Two brake resistors in an exercise machine turn the user's effort into heat. This part must carry it off into moving air.

- Heat: 59 W without end, 105 W at times. Room air 23 °C; a thermostat trips at 110 °C.
- Resistors: two, base 38 x 25 mm, two M4 screws 30 mm apart, on opposite faces.
- Two thermostats, each with two M3 screws 24 mm apart, on the same two faces.
- Air: a 40 mm square fan above blows down through the part, at an estimated 9.5 m³/h. Its M3 screws are on a 32 mm square. The same pattern fixes the part from below.
- Room: 50 mm between two painted steel plates that must stay cool, with 4 mm leads beside the part; up to 80 mm high.
- Yearly need: 800.

The fan gives the outline: 40 x 40 mm, so that air cannot pass outside. A closed section keeps all of it on the fins. Extruded 6063-T6 gives such a section in any length and conducts well; it is sawn to 70 mm, which takes a resistor above a thermostat on each face.

Eight channels, 3.2 mm wide, leave ribs of 1.4 mm. Their wetted outline is about 453 mm, and × 70 mm this gives 317 cm² of surface. The air runs through them at 4 m/s and laminar, which gives about 42 W/m²K, or 0.75 K/W; its own warming adds 0.16. I estimate 0.9 K/W: 59 W then means 76 °C, but 105 W means 118 °C, 8 K above the thermostat, which trips if that load lasts. Before the part is made, it needs ten channels, 2.4 mm wide at a pitch of 3.7 mm. They have 394 cm² and about 49 W/m²K, so some 0.7 K/W and 97 °C at 105 W. This has to be tested.

The ribs run between the two faces that carry resistors. Those walls are 6 mm thick, to spread heat and hold the M4 and M3 threads. The two outer channels are shorter, 22 mm against 28, which leaves solid corners for the fan's screws.

The part in build123d (millimetres):

```python
"""Heat sink."""

from build123d import *

LEFT, RIGHT = -1, 1
SIDES = (LEFT, RIGHT)
DOWN = (Align.CENTER, Align.CENTER, Align.MAX)
PITCH = {3: 0.5, 4: 0.7, 5: 0.8, 6: 1, 8: 1.25, 10: 1.5}  # ISO metric coarse
SINK_W, SINK_L, SINK_GAP, SINK_PITCH, SINK_CHANNELS = 40, 70, 3.2, 4.6, (22, 28, 28, 28, 28, 28, 28, 22)
COOLER_SCREW_PITCH = 32
RESISTOR_HOLE_PITCH = 30
RESISTOR_AT = 49
THERMOSTAT_HOLE_PITCH = 24
THERMOSTAT_AT = 15


def radial(angle, radius, height):
    """A place on a cylinder about z, with its own z pointing outward."""
    return Rot(Z=angle) * Pos(radius, 0, height) * Rot(Y=90)


def corners(size, centre=(0, 0)):
    return [(centre[0] + x * size[0] / 2, centre[1] + y * size[1] / 2) for x in SIDES for y in SIDES]


FLIP = Rot(X=180)


def drill(d, depth):
    Cylinder(d / 2, depth, align=DOWN, mode=Mode.SUBTRACT)


def tap(d, depth):
    """A thread, with its core hole two pitches deeper. In the ends it is blind; in the 6 mm walls it breaks into the channels."""
    drill(d, depth)
    drill(round(d - PITCH[d], 1), depth + 2 * PITCH[d])


COOLER_HOLES = corners((COOLER_SCREW_PITCH, COOLER_SCREW_PITCH))


def slots(lengths, width, pitch):
    """Side by side along y, about the origin."""
    with BuildSketch() as row:
        for k, length in enumerate(lengths):
            with Locations((0, (k - (len(lengths) - 1) / 2) * pitch)):
                SlotOverall(length, width)
    return row.sketch


RESISTOR_SEATS, THERMOSTAT_SEATS = ([radial(angle, SINK_W / 2, height) for angle in (180, 0)] for height in (RESISTOR_AT, THERMOSTAT_AT))
RESISTOR_HOLES, THERMOSTAT_HOLES = [(side * RESISTOR_HOLE_PITCH / 2, 0) for side in SIDES], [(0, side * THERMOSTAT_HOLE_PITCH / 2) for side in SIDES]
SINK_THREADS = ([(3, 10.5, end * Pos(*at)) for end in (FLIP, Pos(Z=SINK_L)) for at in COOLER_HOLES]
                + [(4, 7.5, seat * Pos(*at)) for seat in RESISTOR_SEATS for at in RESISTOR_HOLES] + [(3, 7.5, seat * Pos(*at)) for seat in THERMOSTAT_SEATS for at in THERMOSTAT_HOLES])


def sink_section():
    with BuildSketch() as profile:
        RectangleRounded(SINK_W, SINK_W, 1)
        add(slots(SINK_CHANNELS, SINK_GAP, SINK_PITCH), mode=Mode.SUBTRACT)
    return profile.sketch


with BuildPart() as sink:
    extrude(sink_section(), amount=SINK_L)
    for d, depth, place in SINK_THREADS:
        with Locations(place):
            tap(d, depth)

result = sink.part
```
